A motor shaft's angle is read by a magnetic sensor at its end, and the same spot must drive a second sensor's wheel. Design the small gear that does both. Heights are from the sensor's face, towards the motor.

- Shaft: a 3.02 mm stub from 2.3 to 3.9 mm, then a 4 mm shoulder.
- Magnet: a sintered disc, 4 ±0.05 mm across and 1 mm thick, to sit centred with 1 to 1.5 mm of air to the sensor. This part carries it and must not short its field.
- Wheel: 40 teeth, module 0.3, 20°, acetal, axis 10.05 mm away, teeth from 0.7 to 2.2 mm. It has the backlash already.
- Fixed hole: 10.4 mm across, from 2.6 mm up.

It runs dry at up to 5,000 rpm with almost no load. 1,500 a year are needed.

The centre distance gives the teeth: 2 × 10.05 / 0.3 − 40 = 27. Tips then lie on 8.7 mm, inside the 10.4 mm hole.

Stainless 303 is practically non-magnetic, so the wall round the magnet doesn't draw off its field. It also turns and hobs easily, and needs no hardening at this load.

The part is a plain cylinder, 3.2 mm long, from 0.7 mm to the shaft's shoulder. The hob passes from end to end, though only the first 1.5 mm meets the wheel.

From the sensor's side there is a 4.08 mm pocket, 1.5 mm deep. The magnet is bonded on its floor and stands 1.2 mm from the sensor, sunk 0.5 mm. The pocket centres it on the shaft's axis. A closer bore of 4.03 mm would be too tight: a magnet of 4.05 mm is 0.02 mm too big to enter it. At 4.08 mm the largest magnet has 0.03 mm of play, and the smallest, 3.95 mm, lies at most 0.065 mm off the axis. Behind it a 3 mm bore presses on the 3.02 mm stub.

CAD program (build123d, mm):

```python
"""Short encoder pinion. z runs towards the motor, and the sensor's face lies at z = 8.2."""

import math
from types import SimpleNamespace
from build123d import *

SEAM = 0.15  # chamfer on each side of a seam
LEAD_IN = 0.3  # chamfer on seats and spigots
MAGNET_SLIP = 0.08  # play of the bonded magnet at its nominal size; it is sized to 0.05, so the largest keeps 0.03
TONGUE_T = 0.5
SHORT_CAGE_T = 3
SEAL_GAP = 0.2  # radial, of a gap seal
NECK_D = 8
NECK_BORE = NECK_D + 2 * SEAL_GAP
GREASE_PLATE_D = 42
PRESSURE_ANGLE = 20
SHIFT = 0.3  # suns plus, planets and rings minus
BACKLASH = 0.02
RING_ADDENDUM = 0.9  # in modules; cut back to clear the planets' roots


def gear(module, teeth, shift=0.0, thinned=0.0):
    pitch_d = module * teeth
    return SimpleNamespace(module=module, teeth=teeth, shift=shift, thinned=thinned, pitch_d=pitch_d,
                           tip_d=pitch_d + 2 * module * (1 + shift), root_d=pitch_d - 2 * module * (1.25 - shift))


def stage(module, sun, planet):
    ring = gear(module, sun + 2 * planet, -SHIFT)
    ring.tip_d, ring.root_d = ring.pitch_d - 2 * module * RING_ADDENDUM, ring.pitch_d + 2 * module * (1.25 - SHIFT)
    return SimpleNamespace(sun=gear(module, sun, SHIFT), planet=gear(module, planet, -SHIFT, BACKLASH), ring=ring,
                           pin_r=module * (sun + planet) / 2, ratio=1 + ring.teeth / sun)


SINGLE_STAGE = stage(0.4, 12, 48)  # 10:1
ENCODER_MODULE, ENCODER_BACKLASH = 0.3, 0.06
ENCODER_H = 8.9  # rear faces of both gears
SENSOR_MAGNET_D = 4
MAGNET_POCKET_L = 1.5
MAGNET_FLOOR_H = ENCODER_H + MAGNET_POCKET_L
STUB_D, STUB_H, STUB_L = 3, 10.5, 1.6  # the rotor shaft's rear end
SHORT = SimpleNamespace(
    name="Short", index=0, length=45, housing_l=27, cover_t=3.8,
    place=(0, 0), yaw=0, output_angle=49,
    mouth_d=35.6, notch_depth=2.8, notch_corner=0, screws=(30, 135, 165, 210, 315, 345), small_screws=(), jacks=(), dowels=(),
    tongue_t=TONGUE_T, pocket_to=16, pocket_depth=1.5, window_w=15, cover_window=(-7.5, 8.7), lamp_angle=-13,
    collar_d=37.6, collar_z=-1,
    ring_gear_l=5.7, seat_l=8, rib_d=GREASE_PLATE_D + 2 * SEAL_GAP, key_l=6,
    cage_d=GREASE_PLATE_D, cage_t=SHORT_CAGE_T, cage_bore=NECK_BORE,
    planet_room_r=10.3, sun_room_r=10.3, cage_dowels=(),
    input=SINGLE_STAGE, output=SINGLE_STAGE, ratio=SINGLE_STAGE.ratio, sun_l=8.7,
    pinion=gear(ENCODER_MODULE, 27), wheel=gear(ENCODER_MODULE, 40, thinned=ENCODER_BACKLASH),  # repeat after 4 output turns
    rated=3, peak=7, rpm=410, payload=1.5, grams=310)


def polar(r, angle):
    return r * math.cos(math.radians(angle)), r * math.sin(math.radians(angle))


def corners(profile):
    """The (diameter, z) corners of a turned profile; a third number chamfers its corner."""
    points = []
    for before, (d, z, *size), after in zip(profile[-1:] + profile, profile, profile[1:] + profile[:1]):
        for other in (before, after) if size else ():
            share = size[0] / math.hypot((other[0] - d) / 2, other[1] - z)
            points.append((d + (other[0] - d) * share, z + (other[1] - z) * share))
        if not size:
            points.append((d, z))
    return points


def half_section(profile):
    with BuildSketch(Plane.XZ) as sketch:
        with BuildLine():
            Polyline([(d / 2, z) for d, z in corners(profile)], close=True)
        make_face()
    return sketch.sketch


def flank(wheel, inner_d, outer_d, thicker=0.0):
    """One flank of the tooth on +x as (radius, angle), from inside to outside."""
    alpha = math.radians(PRESSURE_ANGLE)
    base = wheel.pitch_d / 2 * math.cos(alpha)
    half = (math.pi / 2 + 2 * wheel.shift * math.tan(alpha) + (thicker - wheel.thinned) / wheel.module) / wheel.teeth + math.tan(alpha) - alpha
    first, last = (math.sqrt(max(d / 2 / base, 1) ** 2 - 1) for d in (inner_d, outer_d))
    rolls = [math.sqrt(first**2 + (last**2 - first**2) * (k / 4) ** 1.5) for k in range(5)]
    return [(base * math.hypot(1, t), math.degrees(half - t + math.atan(t))) for t in rolls]


def toothed(wheel, inner_d, outer_d, z=0, thicker=0.0):
    """The outline of a spur gear between two diameters; for a ring gear, that of its hole."""
    side, step = flank(wheel, inner_d, outer_d, thicker), 360 / wheel.teeth
    (foot_r, foot), (tip_r, tip) = side[0], side[-1]
    with BuildSketch(Plane.XY.offset(z)) as sketch:
        with BuildLine(mode=Mode.PRIVATE) as tooth:
            for way in (-1, 1):
                Spline([polar(r, way * a) for r, a in side])
                if foot_r > inner_d / 2 + 1e-6:
                    Line(polar(inner_d / 2, way * foot), polar(foot_r, way * foot))
            CenterArc((0, 0), tip_r, -tip, 2 * tip)
            CenterArc((0, 0), inner_d / 2, foot, step - 2 * foot)
        add(Face(Wire([edge.rotate(Axis.Z, k * step) for k in range(wheel.teeth) for edge in tooth.edges()])))
    return sketch.sketch


def tooth_gaps(wheel, z=0):
    """What the hob takes out of a blank."""
    # The hob's own root fillets are left out
    with BuildSketch(Plane.XY.offset(z)) as sketch:
        Circle(wheel.tip_d / 2 + 1)
        add(toothed(wheel, wheel.root_d, wheel.tip_d + 0.2 * wheel.module), mode=Mode.SUBTRACT)
    return sketch.sketch


def pinion_profile(unit):
    top, pocket = STUB_H + STUB_L, SENSOR_MAGNET_D + MAGNET_SLIP
    return [(STUB_D, top, SEAM), (unit.pinion.tip_d, top, SEAM), (unit.pinion.tip_d, ENCODER_H, SEAM), (pocket, ENCODER_H, LEAD_IN),
            (pocket, MAGNET_FLOOR_H), (STUB_D, MAGNET_FLOOR_H)]


profile = pinion_profile(SHORT)
wheel = SHORT.pinion
start = ENCODER_H
end = STUB_H + STUB_L

with BuildPart() as blank:
    revolve(half_section(profile), Axis.Z)
    extrude(tooth_gaps(wheel, start), amount=end - start, dir=(0, 0, 1), mode=Mode.SUBTRACT)

result = blank.part
```
